Where a spraying drone's arm folds, this fixed half joins the inner tube to a leaf that swings 115° sideways and must then meet a stop. Measured outward along the arm from the pivot, the tube (35 mm, bore 32 mm) ends at −16 and has a vertical M5 bolt at −36; the vertical M5 pivot bolt stands 25.5 mm aside, through a knuckle of 6 mm radius that is 14 mm high over its washers; beyond 0 the leaf fills the half on the pivot's side, and a locking ring with a 3° cone, 40.5 mm wide at 14 and 38.3 mm at 35, grips both halves. A 27.6 mm liner for the leads lies inside, the rotor lifts with 147 N at 445 mm beyond the pivot, spray wets everything, and we need 800 a year.

Lift bends the joint with 147 N x 0.445 m = 65 N m in the vertical plane. I therefore split the halves along that plane: the load runs along the split and doesn't pry it open.

The piece is 6061-T6, cut from an extruded section of a 41 mm barrel with a 26 mm high rib for the pivot. The spigot and cone are turned; the half cone and fork are milled. The spigot is 31.8 mm wide and 40 mm long, which leaves 0.1 mm a side for adhesive, and the cross bolt backs the bond. The half cone reaches out to 35 mm, the full length of the ring's grip.

The fork is 14.1 mm wide, so the knuckle has 0.1 mm of play before the nut is set, between ears almost 6 mm thick. A flat milled into the fork at 115° meets the knuckle's back and is the stop. The 28 mm bore takes the liner.

The part in CadQuery (millimetres):

```python
"""Corner hinge base."""

import math
import cadquery as cq

TUBE_D, INNER_WALL, GLUE_GAP = 35, 1.5, 0.2
BARREL_D = 41
BASE_BORE = 28
SPIGOT_L = 40
PIVOT_Y = 25.5
EAR_R = 6
EAR_H = 26
EAR_FLAT = 5.6
KNUCKLE_H = 12
PIVOT_HOLE = 5.1
WASHER_T = 1
FORK_PLAY = 0.1
FORK_GAP = KNUCKLE_H + 2 * WASHER_T + FORK_PLAY
FORK_FROM_Y = 15.5
FORK_R = 4.5
EAR_ROOT_R = 2
CORNER_FOLD = 115
STOP_W = 3.5
BASE_BACK, CONE_FROM, TONGUE_END, CONE_D, CONE_ANGLE = -16, 11.5, 35, 40.8, 3
BASE_BOLT_X = BASE_BACK - SPIGOT_L / 2


def hinge_section(rib, root_r, bore):
    """The extrusion that a hinge half is cut from: a barrel with a rib on the side of the pivot."""
    start = cq.Workplane("YZ", origin=(-100, 0, 0))
    rib_width = PIVOT_Y + EAR_R
    root_y = math.sqrt((BARREL_D / 2) ** 2 - (rib / 2) ** 2)
    return (
        start.circle(BARREL_D / 2).extrude(200)
        .union(start.center(rib_width / 2, 0).rect(rib_width, rib).extrude(200))
        .edges(cq.selectors.BoxSelector((-1, root_y - 0.5, -rib), (1, root_y + 0.5, rib)))
        .fillet(root_r)
        .cut(start.circle(bore / 2).extrude(200))
    )


def cone_d(x):
    return CONE_D - 2 * (x - CONE_FROM) * math.tan(math.radians(CONE_ANGLE))


BASE_SPIGOT_D = TUBE_D - 2 * INNER_WALL - GLUE_GAP
BASE_SPIGOT = [(BASE_SPIGOT_D - 1.6, BASE_BACK - SPIGOT_L), (BASE_SPIGOT_D, BASE_BACK - SPIGOT_L + 0.8), (BASE_SPIGOT_D, BASE_BACK)]
CONE = [(CONE_D, CONE_FROM), (cone_d(TONGUE_END), TONGUE_END)]


def envelope(profile):
    """A body of revolution from (diameter, place along the X axis) corners."""
    corners = [(0, profile[0][1]), *profile, (0, profile[-1][1])]
    return (
        cq.Workplane("XY")
        .polyline([(x, d / 2) for d, x in corners])
        .close()
        .revolve(360, (0, 0, 0), (1, 0, 0))
    )


def fork_floor(fold):
    """Its outer edge is bevelled to the flat that the knuckle's back lies on when the arm is folded."""
    return -EAR_R / math.tan(math.radians((180 - fold) / 2)) - STOP_W * math.cos(math.radians(fold))


fold = CORNER_FOLD

outside = envelope([*BASE_SPIGOT, (80, BASE_BACK), (80, CONE_FROM), *CONE])
pivot = cq.Workplane("XY", origin=(0, PIVOT_Y, 0))

# the room in front of the ears and above the tongue
clearance = (
    cq.Workplane("XY")
    .box(40, 40, 2 * BARREL_D, centered=(False, False, True))
    .cut(pivot.circle(EAR_R).extrude(BARREL_D + 1, both=True))
    .union(cq.Workplane("XY").box(40, PIVOT_Y - EAR_FLAT, 2 * BARREL_D, centered=(False, False, True)))
)

fork = (
    cq.Workplane("XY", origin=(fork_floor(fold), FORK_FROM_Y, 0))
    .box(20, 30, FORK_GAP, centered=(False, False, True))
    .edges("|X")
    .fillet(FORK_R)
)

bevel = pivot.transformed(rotate=(0, 0, fold)).box(20, EAR_R, FORK_GAP, centered=(False, False, True))

holes = (
    cq.Workplane("XY")
    .pushPoints([(0, PIVOT_Y), (BASE_BOLT_X, 0)])
    .circle(PIVOT_HOLE / 2)
    .extrude(BARREL_D, both=True)
)

result = (
    hinge_section(EAR_H, EAR_ROOT_R, BASE_BORE)
    .intersect(outside)
    .cut(clearance)
    .cut(fork)
    .cut(bevel)
    .cut(holes)
)
```
